- Last gear and output shaft of a servo, in dry indoor use with grease. z = 0 at its lower end.
- Driven 3.4:1 by a steel pinion at 10.8 mm centres: 10 teeth, module 0.5, 25°, shift +0.1, teeth from z 1.65 to 8.0.
- Bearings: 5 x 11 x 3 mm at z 0 to 3, standing on a fixed spigot inside this part; 6 x 12 x 3 mm at z 11.3 to 14.3, held in the cover. The cover's hole above it is 6.3 mm.
- Horn: 25-tooth serration, 5.9 mm over the tips and 5.4 mm at the root, M3 screw, shaft end at z 19.1.
- A sensor coupler, 9.08 x 3.88 x 2 mm with round ends, is pressed in from below at z 3.2.
- Loads: 2.45 N·m at stall, with 122 N sideways at z 17.1. Travel ±90°.
- Room round the teeth: 17.7 mm. Above them, from z 8.0 to 11.0, a wheel on the pinion's axis leaves 3.35 mm of radius.
- Quantity: 50,000 a year.

Shaft and wheel are one piece of C360 brass, so no joint has to carry 2.45 N·m. It is turned in two chuckings, then slotted, hobbed and broached.

- The wheel has 34 teeth, 5.9 mm wide and 17.4 mm across. Standard centres would be 11.0 mm, so the profile is shifted by −0.48 to run at 10.8.
- A hub 1.7 mm high puts the teeth level with the pinion's. The lower bearing is pressed into a 10.99 mm recess in hub and wheel.
- The upper journal is 5.99 mm, a slip fit. The shoulder under it stops 0.1 mm short of the bearing.
- The spline's broach runs out into a groove of 5.3 mm. With the M3 thread inside, this is the shaft's weakest section: stall gives 93 MPa in shear, and brass yields at about 310 MPa in tension.
- The teeth are nearer to yield than the groove. At stall one tooth alone bears 293 N, 0.65 mm above a root 0.96 mm thick: about 210 MPa in bending. If pitch errors put the whole load on its tip, it is about 290 MPa, which leaves little in hand.
- The 9 x 3.8 mm slot keys the coupler, so the sensor cannot slip.

CAD program (FreeCAD, mm):

```python
"""Output gear."""

import math

import FreeCAD as App
import Part
from FreeCAD import Vector


class Gear:
    def __init__(self, module, pressure_angle, teeth, shift, tip_d, backlash):
        self.module = module
        self.pressure_angle = pressure_angle
        self.teeth = teeth
        self.shift = shift
        self.tip_d = tip_d
        self.backlash = backlash


class Bearing:
    def __init__(self, bore, outside, width):
        self.bore = bore
        self.outside = outside
        self.width = width


HEIGHT = 46
BOTTOM_H, SLEEVE_H = 5.5, 22.2
DECK_Z = BOTTOM_H + SLEEVE_H
LEAD_IN = 0.3
OUTPUT_WHEEL = Gear(0.5, 25, 34, -0.48, 17.4, 0.015)
LOWER_BEARING_Z, UPPER_BEARING_Z = -0.8, 10.5
UPPER_BEARING, LOWER_BEARING = Bearing(6, 12, 3), Bearing(5, 11, 3)
RING_RELIEF = 0.1  # a shoulder touches one ring only
RING_PLAY = 0.01
RECESS_UNDER = 0.01
SHAFT_FLOAT = 0.1  # under the upper bearing
OUTPUT_L = HEIGHT - DECK_Z - LOWER_BEARING_Z
HUB_D, HUB_H, OUTPUT_FACE = 13.4, 1.7, 5.9
SHOULDER_D, RELIEF_D = 6.5, 9.6
SHOULDER_Z = UPPER_BEARING_Z - SHAFT_FLOAT - LOWER_BEARING_Z
JOURNAL_TOP = SHOULDER_Z + SHAFT_FLOAT + UPPER_BEARING.width
RUN_OUT_D, RUN_OUT_W, JOURNAL_CHAMFER = 5.3, 0.6, 0.15  # groove into which the spline's broach runs out, under the cover's lip
SPLINE_Z = JOURNAL_TOP + RUN_OUT_W
SPLINE_TEETH, SPLINE_D, SPLINE_ROOT_D, SPLINE_CHAMFER = 25, 5.9, 5.4, 0.55  # the 25T servo horn standard, a V serration
SPLINE_LAND = 0.13  # of the pitch, at tip and root
HORN_THREAD, HORN_THREAD_L, HORN_HOLE_L, HORN_TAP_DRILL = 3, 6, 7.5, 2.5  # M3 for the horn's screw
KEY_L, KEY_W, KEY_H = 9, 3.8, 2  # slot for the coupler
KEY_Z = LOWER_BEARING.width + 2 * RING_RELIEF


def involute(angle):
    return math.tan(angle) - angle


def polar(radius, angle, z=0):
    return Vector(radius * math.cos(angle), radius * math.sin(angle), z)


def root_d(gear):
    return gear.module * (gear.teeth - 2.5 + 2 * gear.shift)


def half_tooth(gear, radius):
    """Half the angle that a tooth takes up at that radius."""
    pressure = math.radians(gear.pressure_angle)
    base = gear.module * gear.teeth / 2 * math.cos(pressure)
    at_pitch = (math.pi / 2 + 2 * gear.shift * math.tan(pressure) - gear.backlash / gear.module) / gear.teeth
    return at_pitch + involute(pressure) - involute(math.acos(min(1, base / radius)))


def spline(points):
    curve = Part.BSplineCurve()
    curve.interpolate(points)
    return curve.toShape()


def toothed(gear):
    """The outline of a spur gear with a tooth on +x, between root and tip diameter."""
    inner, outer = root_d(gear) / 2, gear.tip_d / 2
    base = gear.module * gear.teeth / 2 * math.cos(math.radians(gear.pressure_angle))
    start = base if base > inner + 0.05 else inner
    radii = [start + (outer - start) * share for share in (0, 0.15, 0.4, 0.7, 1)]
    rise, fall = ([polar(r, side * half_tooth(gear, r)) for r in radii] for side in (-1, 1))
    foot = half_tooth(gear, inner)
    pitch = 2 * math.pi / gear.teeth
    tooth = [
        spline(rise),
        Part.Arc(rise[-1], polar(outer, 0), fall[-1]).toShape(),
        spline(fall[::-1]),
    ]
    if start > inner:
        rise_foot = Part.LineSegment(polar(inner, -foot), rise[0]).toShape()
        fall_foot = Part.LineSegment(fall[0], polar(inner, foot)).toShape()
        tooth = [rise_foot] + tooth + [fall_foot]
    tooth += [Part.Arc(polar(inner, foot), polar(inner, pitch / 2), polar(inner, pitch - foot)).toShape()]
    edges = [edge.rotated(Vector(0, 0, 0), Vector(0, 0, 1), 360 * k / gear.teeth) for k in range(gear.teeth) for edge in tooth]
    return Part.Face(Part.Wire(edges))


def turned(points):
    """A solid of revolution about the z axis, from radius and z."""
    corners = [Vector(r, 0, z) for r, z in points]
    profile = Part.Face(Part.makePolygon(corners + corners[:1]))
    return profile.revolve(Vector(0, 0, 0), Vector(0, 0, 1), 360)


def seat(d, mouth, floor, lead_in=LEAD_IN):
    """A round hole from z = mouth to z = floor, with a lead-in."""
    inward = math.copysign(lead_in, floor - mouth)
    return turned([(0, mouth), (d / 2 + lead_in, mouth), (d / 2, mouth + inward), (d / 2, floor), (0, floor)])


def slot(length, width, height, z):
    """A slot along x with round ends, from z upward."""
    r = width / 2
    c = length / 2 - r
    outline = Part.Wire([
        Part.LineSegment(Vector(-c, -r, z), Vector(c, -r, z)).toShape(),
        Part.Arc(Vector(c, -r, z), Vector(c + r, 0, z), Vector(c, r, z)).toShape(),
        Part.LineSegment(Vector(c, r, z), Vector(-c, r, z)).toShape(),
        Part.Arc(Vector(-c, r, z), Vector(-c - r, 0, z), Vector(-c, -r, z)).toShape(),
    ])
    return Part.Face(outline).extrude(Vector(0, 0, height))


def spline_corners():
    """Radius and angle of each corner of the serration, from the tip of the tooth on +x onward."""
    pitch, tip, root = 2 * math.pi / SPLINE_TEETH, SPLINE_D / 2, SPLINE_ROOT_D / 2
    tooth = [(tip, SPLINE_LAND / 2), (root, (1 - SPLINE_LAND) / 2), (root, (1 + SPLINE_LAND) / 2), (tip, 1 - SPLINE_LAND / 2)]
    return [(radius, (k + share) * pitch) for k in range(SPLINE_TEETH) for radius, share in tooth]


journal, tip, neck = (UPPER_BEARING.bore - RING_PLAY) / 2, SPLINE_D / 2, RUN_OUT_D / 2
gear = turned([(0, 0), (HUB_D / 2, 0), (HUB_D / 2, HUB_H), (SHOULDER_D / 2, HUB_H), (SHOULDER_D / 2, SHOULDER_Z), (journal, SHOULDER_Z), (journal, JOURNAL_TOP - JOURNAL_CHAMFER),
               (journal - JOURNAL_CHAMFER, JOURNAL_TOP), (neck, JOURNAL_TOP), (neck, SPLINE_Z), (0, SPLINE_Z)])
wheel = toothed(OUTPUT_WHEEL).extrude(Vector(0, 0, OUTPUT_FACE))
wheel.translate(Vector(0, 0, HUB_H))
gear = gear.fuse(wheel)

corners = [polar(radius, angle, SPLINE_Z) for radius, angle in spline_corners()]
serration = Part.Face(Part.makePolygon(corners + corners[:1])).extrude(Vector(0, 0, OUTPUT_L - SPLINE_Z))
serration = serration.cut(turned([(tip - SPLINE_CHAMFER, OUTPUT_L), (tip + SPLINE_CHAMFER, OUTPUT_L - 2 * SPLINE_CHAMFER), (tip + SPLINE_CHAMFER, OUTPUT_L)]))
gear = gear.fuse(serration).removeSplitter()

# Tapped hole for the horn's screw
gear = gear.cut(seat(HORN_THREAD, OUTPUT_L, OUTPUT_L - HORN_THREAD_L, lead_in=0.2))
gear = gear.cut(turned([(0, OUTPUT_L), (HORN_TAP_DRILL / 2, OUTPUT_L), (HORN_TAP_DRILL / 2, OUTPUT_L - HORN_HOLE_L), (0, OUTPUT_L - HORN_HOLE_L - 0.3 * HORN_TAP_DRILL)]))

# Seat of the lower bearing, and the slot that keys the coupler
gear = gear.cut(seat(LOWER_BEARING.outside - RECESS_UNDER, 0, LOWER_BEARING.width))
gear = gear.cut(Part.makeCylinder(RELIEF_D / 2, KEY_Z))
gear = gear.cut(slot(KEY_L, KEY_W, KEY_H, KEY_Z))

result = gear.removeSplitter()
Part.show(result)
```
